The tool drive in a robot's wrist has its reducer below the housing's floor and its motor above. Your part joins the two on one axis.

Heights are from the reducer's flange, upward. The reducer is 93 across; its 72 mm pilot stands up to +4, and eight M5 screws on an 82 circle clamp it through your part into the housing. The housing's floor is 9 thick, with a 62.1 mm square opening, corners 8.

The motor has a 50 mm pilot and four M5 screws on 70. The wave generator on its shaft starts 16 ahead of the motor's flange and must start 1 past the reducer's back.

Grease must not reach the motor. A fitter zeroes the tool with a 3.175 mm gauge blade held at the back. Peak torque 56 N m; 2.4 kN in a stop. Make 300 a year.

The wave generator decides the height. It starts 16 ahead of the motor and belongs 1 below the reducer's back at +4, so the motor's flange sits at 4 + 15 = 19.

That height is split in two. A round collar, 93 across and 8 thick, lies between reducer and housing, with eight 5.5 mm holes for the clamping screws. A 62 mm square boss, 11 high, passes up through the floor's opening and carries the motor. Its corners have room for four M5 threads on the 70 circle, 8.5 deep.

Reducer and motor must run true to each other, so the 72 mm recess and the 50 mm bore are turned in one chucking from 6061-T6. The square, the holes and the notch are milled afterwards.

An O-ring groove in the top face seals round the motor's pilot and leaves 1.6 mm to the boss's edge. At the back of the rim a notch, 3.175 wide and 3.6 deep, takes the gauge blade. The cutter leaves the notch's inner end round, and a square-edged blade stops where the round begins. A notch only 2 deep would let it in by 0.4 mm; this one lets it in by 2. The tool flange's notch takes the same blade, so its designer is asked to make that one 3.6 deep as well.

The part in build123d (millimetres):

```python
"""Wrist collar."""

import math
from collections import namedtuple
from build123d import *

PITCH = {3: 0.5, 4: 0.7, 5: 0.8, 6: 1, 8: 1.25, 10: 1.5, 12: 1.75, 32: 1.5}
TAP_DRILL = {3: 2.5, 4: 3.3, 5: 4.2, 6: 5, 8: 6.8, 10: 8.5, 12: 10.2, 32: 30.5}
CLEARANCE = {3: 3.4, 4: 4.5, 5: 5.5, 6: 6.6, 8: 9, 10: 11}
POINT = 140  # drill point
LEAD_IN = 0.5
EDGE_BREAK = 0.5
PORT_D, PORT_PITCH = 10, 1  # grease ports for DIN 908 plugs
CORD_GROOVE = (2.8, 1.5)
MOTOR_RING = 6  # a motor's O-ring is so much wider than its pilot, at the middle of the cord
Ring = namedtuple("Ring", "bore outer width")  # a bearing or a lip seal
Bolts = namedtuple("Bolts", "size across angles")  # screws on a bolt circle
Recess = namedtuple("Recess", "on d depth over fit boss spots", defaults=(0, 0, False, 0, ((0, 0),)))  # round cut: depth under its plane, and over it
Window = namedtuple("Window", "on w h r depth over", defaults=(0,))  # cut with four round corners
Holes = namedtuple("Holes", "on spots kind size depth over", defaults=(0,))
Rim = namedtuple("Rim", "on d")  # the broken edge of a round face
Arris = namedtuple("Arris", "on long")  # a straight broken edge, on its plane's x axis


def evenly(count, start=0):
    return tuple(start + 360 * k / count for k in range(count))


def polar(radius, angle):
    return radius * math.cos(math.radians(angle)), radius * math.sin(math.radians(angle))


def spots(circle):
    return tuple(polar(circle.across / 2, angle) for angle in circle.angles)


def top(z, x=0, y=0):
    return Plane((x, y, z), (1, 0, 0), (0, 0, 1))


def bottom(z, x=0, y=0):
    return Plane((x, y, z), (1, 0, 0), (0, 0, -1))


Motor = namedtuple("Motor", "frame pilot screws flange length stack cap shaft reach key brake seal")
ELBOW_MOTOR = Motor(60, 50, Bolts(5, 70, evenly(4, 45)), 7, 116, 42, 16, 14, 30, (5, 20), True, Ring(17, 28, 7))
FLANGE_MOTOR = ELBOW_MOTOR._replace(length=72, stack=26, brake=False)
Wave = namedtuple("Wave", "outer pilot output flange back spline cam case_screws out_screws ratio")
FLANGE_GEAR = Wave(93, 72, 52, (25, 34), 38, 50, 11, Bolts(5, 82, evenly(8, 22.5)), Bolts(6, 32, evenly(8)), 50)  # size 20
COLLAR_T, COLLAR_BOSS, COLLAR_BOSS_T, COLLAR_BOSS_R = 8, 62, 11, 8
NOTCH_W, NOTCH_DEEP, NOTCH_L = 3.175, 3.6, 6  # the flange's zero: a gauge blade lies in a notch at the back of collar and tool flange, 2 deep, where the notch's round end begins


def turned(outline, axis=Axis.Z):
    """A solid of revolution from (radius, height) corners."""
    with BuildPart() as solid:
        with BuildSketch(Plane.XZ):
            Polygon(*outline, align=None)
        revolve(axis=axis)
    return solid.part


def drill_depth(holes):
    """How far a hole has its drill's full diameter."""
    return holes.depth + {"tap": 2.5 * PITCH.get(holes.size, 0), "blind port": 3 * PORT_PITCH, "ream": 1.5}.get(holes.kind, 0)


def point(d):
    return d / 2 / math.tan(math.radians(POINT / 2))


def cutter(feature):
    """What one spot of a machined feature takes away. Threads are plain, at the major diameter."""
    if isinstance(feature, Arris):
        with BuildPart() as vee:
            with BuildSketch(Plane.YZ):
                Polygon((0, -EDGE_BREAK), (2 * EDGE_BREAK, EDGE_BREAK), (-2 * EDGE_BREAK, EDGE_BREAK), align=None)
            extrude(amount=feature.long / 2, both=True)
        return vee.part
    if isinstance(feature, Rim):
        r = feature.d / 2
        return turned([(r - 2 * EDGE_BREAK, EDGE_BREAK), (r + EDGE_BREAK, -2 * EDGE_BREAK), (r + EDGE_BREAK, EDGE_BREAK)])
    over, deep = feature.over, -feature.depth
    if isinstance(feature, Window):
        with BuildPart() as window:
            with BuildSketch(top(deep)):
                if 2 * feature.r < feature.h:
                    RectangleRounded(feature.w, feature.h, feature.r)
                else:
                    SlotOverall(feature.w, feature.h)
            extrude(amount=over - deep)
        return window.part
    if isinstance(feature, Recess):
        r, inner = feature.d / 2, feature.boss / 2
        mouth = [(r, -LEAD_IN), (r + LEAD_IN, 0)] if feature.fit and not over else [(r, over)]
        return turned([(inner, deep), (r, deep), *mouth, (inner, over)])
    r = (CLEARANCE[feature.size] if feature.kind == "clear" else feature.size) / 2
    floor = [(0, deep), (r, deep)]
    if feature.kind in ("tap", "blind port", "ream"):
        drill, reach = {"tap": TAP_DRILL.get(feature.size), "blind port": PORT_D - PORT_PITCH, "ream": round(feature.size) - 0.2}[feature.kind], -drill_depth(feature)
        floor = [(0, reach - point(drill)), (drill / 2, reach), (drill / 2, deep), (r, deep)]
    if feature.kind == "drill":
        floor = [(0, deep - point(feature.size)), (r, deep)]
    return turned([*floor, (r, over), (0, over)])


def places(feature):
    return [feature.on.location * Pos(x, y) for x, y in (feature.spots if isinstance(feature, (Recess, Holes)) else ((0, 0),))]


def machine(features):
    """Cuts recesses, windows and holes out of the part that is being built."""
    for feature in features.values():
        tool = cutter(feature)
        add([place * tool for place in places(feature)], mode=Mode.SUBTRACT)


def tapped(on, circle, depth):
    return Holes(on, spots(circle), "tap", circle.size, depth)


def zero_notch(rim, high):
    """An open notch at -x of a rim, down from that height."""
    return Window(top(high, -rim / 2 - 2), 2 * NOTCH_DEEP + 4, NOTCH_W, NOTCH_W / 2 - 0.01, NOTCH_L)


def ring_groove(face, motor):
    """For the O-ring round a motor's pilot."""
    wide, deep = CORD_GROOVE
    return Recess(face, motor.pilot + MOTOR_RING + wide, deep, boss=motor.pilot + MOTOR_RING - wide)


UP = (Align.CENTER, Align.CENTER, Align.MIN)
COLLAR_RECESS = FLANGE_GEAR.back - FLANGE_GEAR.flange[1] + 0.1
COLLAR_H = COLLAR_T + COLLAR_BOSS_T
COLLAR_BORES = {
    "reducer pilot": Recess(bottom(0), FLANGE_GEAR.pilot, COLLAR_RECESS, fit=True),
    "motor pilot": Recess(top(COLLAR_H), FLANGE_MOTOR.pilot, COLLAR_H - COLLAR_RECESS, fit=True),
}
COLLAR_CUTS = {
    "screw holes": Holes(top(COLLAR_T), spots(FLANGE_GEAR.case_screws), "clear", 5, COLLAR_T),
    "motor screws": tapped(top(COLLAR_H), FLANGE_MOTOR.screws, 8.5),
}
COLLAR_GROOVE = ring_groove(top(COLLAR_H), FLANGE_MOTOR)
COLLAR_NOTCH = zero_notch(FLANGE_GEAR.outer, COLLAR_T)

with BuildPart() as collar:
    Cylinder(FLANGE_GEAR.outer / 2, COLLAR_T, align=UP)
    with BuildSketch(top(COLLAR_T)):
        RectangleRounded(COLLAR_BOSS, COLLAR_BOSS, COLLAR_BOSS_R)
    extrude(amount=COLLAR_BOSS_T)
    machine({**COLLAR_BORES, **COLLAR_CUTS, "ring groove": COLLAR_GROOVE, "zero notch": COLLAR_NOTCH})

result = collar.part
```
